- This cover closes the underside of a small crane's slewing housing, below the lower bearing, and carries the sensor that reads the slewing angle.
- Datum: the slewing axis, x across the crane and y forward.
- Housing floor: a flat plate 170 mm wide with a 142 mm round opening. Four M6 threads at x ±72, y ±30.
- Sensor: stands on the cover's upper face, centred on the axis, body 36 mm across. Two M4 threads at x ±24 take screws from below.
- The floor plate's underside is 72 mm above the ground. Nothing may hang lower than 60 mm.
- Water that gets in must get out.
- The crane drives over sills and wet ground. No load but knocks.
- 100 a year.

There are 12 mm below the floor plate for cover and screw heads together, so this stays a flat sheet. I use 3 mm S355, laser-cut. With 4 mm heads on the sensor's screws it ends 65 mm above the ground.

A disc of 152 mm covers the 142 mm opening with a 5 mm lip. The four M6 threads lie 78 mm from the axis, just outside that disc. A bigger disc would add sheet all round for four points, so I lay a 160 × 76 mm rectangle across it. Its corners leave 4.7 mm beside each 6.6 mm hole.

The sensor gets two 4.5 mm holes, 24 mm either side of the centre. A 5 mm drain hole sits 45 mm behind the axis, clear of the sensor's body.

The part in CadQuery (millimetres):

```python
"""Pot cover."""

import cadquery as cq


def grid(us, vs):
    return [(u, v) for u in us for v in vs]


CLEAR = {3: 3.4, 4: 4.5, 5: 5.5, 6: 6.6, 8: 9, 10: 11, 12: 13.5, 16: 17.5}  # ISO 273, medium
POT_COVER_T = 3
POT_DRAIN = (0, -45)
POT_SCREWS = grid((-72, 72), (-30, 30))


ears = cq.Workplane("XY").rect(160, 76).extrude(POT_COVER_T).edges("|Z").fillet(8)

cover = (
    cq.Workplane("XY")
    .circle(76)
    .extrude(POT_COVER_T)
    .union(ears)
    .faces(">Z")
    .workplane(origin=(0, 0, 0))
    .pushPoints(POT_SCREWS)
    .hole(CLEAR[6])
    .pushPoints([(-24, 0), (24, 0)])
    .hole(CLEAR[4])
    .pushPoints([POT_DRAIN])
    .hole(5)
)

result = cover
```
